Measured in mm from the open rim (z = 0) along the axis.
- Job: closes the magnetic circuit behind a ring magnet and ties that magnet to a plastic fan hub.
- Magnet: four poles, Ø20.34 outside, Ø18 inside, z 0 to 9, glued in. About 11 µWb a pole crosses to the stator.
- Hub: bore Ø21.46 at z 9.5, widening toward the rim, with five crush ribs reaching in to Ø21.32. Five radial ribs at z 10.5, from radius 8 outward, stop the part.
- Fixed inside: winding insulation up to z 9.4, out to radius 7.8; a Ø6.6 tube up to z 10.5.
- Spins at 6,000 rpm and carries 0.5 N mm.
- Indoor air, -10 to 70 °C, for years without rust.
- 200,000 a year.

The magnet's flux needs a soft-steel path from pole to pole, and a deep-drawn cup gives one without a seam. I use DC01, 0.5 mm thick, zinc-plated against rust.

Each pole's flux splits both ways round the wall: 5.5 µWb through 0.5 × 10.5 mm is about 1.05 T, which this steel carries easily.

The cup is 21.4 mm across, so the hub's crush ribs bite 0.04 mm a side and centre it, with about 0.04 mm left for glue at the tightest place. It is 10.5 mm high. The inside bend radius is 1 mm, two thicknesses, which suits the draw; it starts at z 9, just where the magnet ends.

The closed end keeps the cup round and gives the hub's ribs a flat ring to stop on. Its underside is 0.6 mm above the insulation. The fixed tube reaches up through it, so the end is pierced 16 mm after drawing.

The part in CadQuery (millimetres):

```python
"""Yoke."""

import cadquery as cq

YOKE_D, YOKE_H, YOKE_T, YOKE_BEND, YOKE_HOLE = 21.4, 10.5, 0.5, 1, 16

yoke = (
    cq.Workplane("XY")
    .circle(YOKE_D / 2)
    .extrude(YOKE_H)
    .faces(">Z")
    .edges()
    .fillet(YOKE_BEND + YOKE_T)
    .faces("<Z")
    .shell(-YOKE_T)
    .faces(">Z")
    .workplane(origin=(0, 0, YOKE_H))
    .hole(YOKE_HOLE)
)

result = yoke
```
